The bell is the turning shell of a drone's outrunner motor. It carries the magnet ring and passes its torque to the propeller: 55 N m at peak, at up to 2200 rpm. We need 96 a year.

Datum: the motor's mounting face, z = 0, on the shaft's axis. The fixed base is 196 mm across up to z = 6. The magnet ring is 191.9 mm outside and lies at z = 20 to 50, with 0.8 mm of air to the stator. The windings reach z = 56, and the bearing tower, 56 mm across, reaches z = 60.

The shaft has a 30.06 mm neck, to be pressed in, and a 70 mm flange that seats at z = 74. Four M8 screws on a 52 mm circle come through propeller and flange and reach 12 mm below that face.

Air must flow through the motor, which works in rain.

With a 0.8 mm air gap, running true matters more than strength. I turn the bell from 7075, with the magnet seat and the 30 mm shaft bore cut in one setting so that they share an axis.

The skirt is 2 mm thick round a 192 mm seat, as the steel ring inside stiffens it. A step at z = 50 sets the ring's height. The skirt ends at z = 8, 2 mm clear of the base.

The top is 12 mm thick at the hub, from z = 62, which clears the tower by 2 mm. That depth gives the M8 screws 12 mm of thread, so they clamp propeller, shaft and bell together. It also keeps the ring from tilting.

Six milled windows let cooling air through and leave spokes 14 mm wide. At 42 mm radius each spoke carries 55 / (6 × 0.042) = 218 N, which is little for its section. The windows have 9 mm corners.

CAD program (CadQuery, mm):

```python
"""Bell."""

import math
import cadquery as cq

LEAD_IN = 0.5
MOTOR_D, MOTOR_H, SKIRT_Z, SKIRT_T, BELL_FLOOR = 196, 74, 8, 2, 62
SPOKES = 6
STACK_Z = 21
STACK = 28
BELL_WINDOW = (42, 90, 14, 9)
NECK_D = 30
SEAT_D = 70
PROP_PCD = 52


def polar(radius, degrees):
    return radius * math.cos(math.radians(degrees)), radius * math.sin(math.radians(degrees))


def from_station(points, start):
    return [(d / 2, at - start) for d, at in points]


PROP_HOLES = [polar(PROP_PCD / 2, 45 + 90 * k) for k in range(4)]


def spoke_window(inner, outer, spoke, corner):
    """The opening between two spokes, about the x axis."""
    inner_half, outer_half = (180 / SPOKES - math.degrees(math.asin(spoke / 2 / r)) for r in (inner, outer))
    return (
        cq.Workplane("XY", origin=(0, 0, BELL_FLOOR))
        .moveTo(*polar(inner, -inner_half))
        .lineTo(*polar(outer, -outer_half))
        .threePointArc((outer, 0), polar(outer, outer_half))
        .lineTo(*polar(inner, inner_half))
        .threePointArc((inner, 0), polar(inner, -inner_half))
        .close()
        .extrude(MOTOR_H - BELL_FLOOR)
        .edges("|Z")
        .fillet(corner)
    )


STACK_TOP = STACK_Z + STACK
RING_SEAT, RING_TOP = MOTOR_D - 2 * SKIRT_T, STACK_TOP + 1
BELL_PROFILE = from_station([(MOTOR_D - 2 * LEAD_IN, SKIRT_Z), (MOTOR_D, SKIRT_Z + LEAD_IN), (MOTOR_D, MOTOR_H - 4), (MOTOR_D - 4, MOTOR_H - 2), (SEAT_D + 10, MOTOR_H)], 0)
BELL_BORE = from_station([(RING_SEAT + 2 * LEAD_IN, SKIRT_Z), (RING_SEAT, SKIRT_Z + LEAD_IN), (RING_SEAT, RING_TOP), (RING_SEAT - 4, RING_TOP), (RING_SEAT - 4, BELL_FLOOR), (NECK_D, BELL_FLOOR),
                          (NECK_D, MOTOR_H - 1), (NECK_D + 2, MOTOR_H)], 0)

window = spoke_window(*BELL_WINDOW)
bell = (
    cq.Workplane("XZ")
    .polyline(BELL_PROFILE + BELL_BORE[::-1])
    .close()
    .revolve(360, (0, 0, 0), (0, 1, 0))
)
for k in range(SPOKES):
    bell = bell.cut(window.rotate((0, 0, 0), (0, 0, 1), k * 360 / SPOKES))
bell = bell.cut(
    cq.Workplane("XY", origin=(0, 0, BELL_FLOOR))
    .pushPoints(PROP_HOLES)
    .circle(8 / 2)
    .extrude(MOTOR_H - BELL_FLOOR)
)

result = bell
```
